In a robot's gripper, a servo swings this part through 75° to open and shut two fingers by way of two links. Ten a year.

Take the servo's horn face as zero. The horn is 20.5 mm wide, with eight M2 threads 2 mm deep on a 16 mm circle and a boss 8 mm wide and 2 high. Round it is a housing wall with a 22 mm hole; on that wall, 13.6 mm from the axis, stand screw heads that reach 3.2 mm. The links are flat, with 3.03 mm eyes; they lie from 9.9 to 12.9 mm and must be driven at two opposite points 12 mm from the axis. They sweep across the whole face. The housing leaves 18 mm of radius.

The torque is limited to 0.65 N m, and each link then pulls with about 65 N.

The part is round apart from its holes, so it is turned from 6061 bar, then drilled and reamed on the mill.

The 20.5 mm hub passes the 22 mm hole and lifts the disc to 4.2 mm, 1 mm above the screw heads. The disc is 32 mm wide and 5 mm thick, and its face, at 9.2 mm, stays 0.7 mm short of the links.

Two holes of 2.98 mm, 12 mm from the axis, hold 3 mm steel pins by press fit. They just miss the hub, so they go through the disc and the pins can be pushed out again. A link's 65 N acts 2.2 mm off the disc: 143 N mm on a 3 mm pin is 54 MPa.

An 8.1 mm bore centres the crank on the boss. Four M2 screws hold it, with their heads 1 mm below the face, since the links sweep over them.

The part in CadQuery (millimetres):

```python
"""Crank."""

import cadquery as cq

SIDES = (-1, 1)
CLEAR = {2: 2.2, 2.5: 2.7, 3: 3.4, 4: 4.5, 5: 5.5}
BOSS_PLAY = 0.1
BORE_CHAMFER = 0.4
SMALL = dict(boss=8, circle=16)
CRANK_R = 12
CRANK_D = 32
CRANK_HUB_D = 20.5
CRANK_HUB = 4.2
CRANK_DISC = 5
CRANK_GRIP = 6.2
CRANK_SPOT_D = 4.2
PIN_SEAT = 2.98
HUB_FILLET = 0.4

CRANK_PINS = [(s * CRANK_R, 0) for s in SIDES]

bore, top = (SMALL["boss"] + BOSS_PLAY) / 2, CRANK_HUB + CRANK_DISC

part = (
    cq.Workplane("XZ")
    .moveTo(bore + BORE_CHAMFER, 0)
    .lineTo(CRANK_HUB_D / 2, 0)
    .lineTo(CRANK_HUB_D / 2, CRANK_HUB - HUB_FILLET)
    .tangentArcPoint((HUB_FILLET, HUB_FILLET))
    .lineTo(CRANK_D / 2, CRANK_HUB)
    .lineTo(CRANK_D / 2, top)
    .lineTo(bore, top)
    .lineTo(bore, BORE_CHAMFER)
    .close()
    .revolve(360, (0, 0), (0, 1))
)
part = (
    part.faces(">Z")
    .workplane(origin=(0, 0, top))
    .polarArray(SMALL["circle"] / 2, 45, 360, 4)
    .cboreHole(CLEAR[2], CRANK_SPOT_D, top - CRANK_GRIP)
)
part = (
    part.faces(">Z")
    .workplane(origin=(0, 0, top))
    .pushPoints(CRANK_PINS)
    .hole(PIN_SEAT)
)

result = part
```
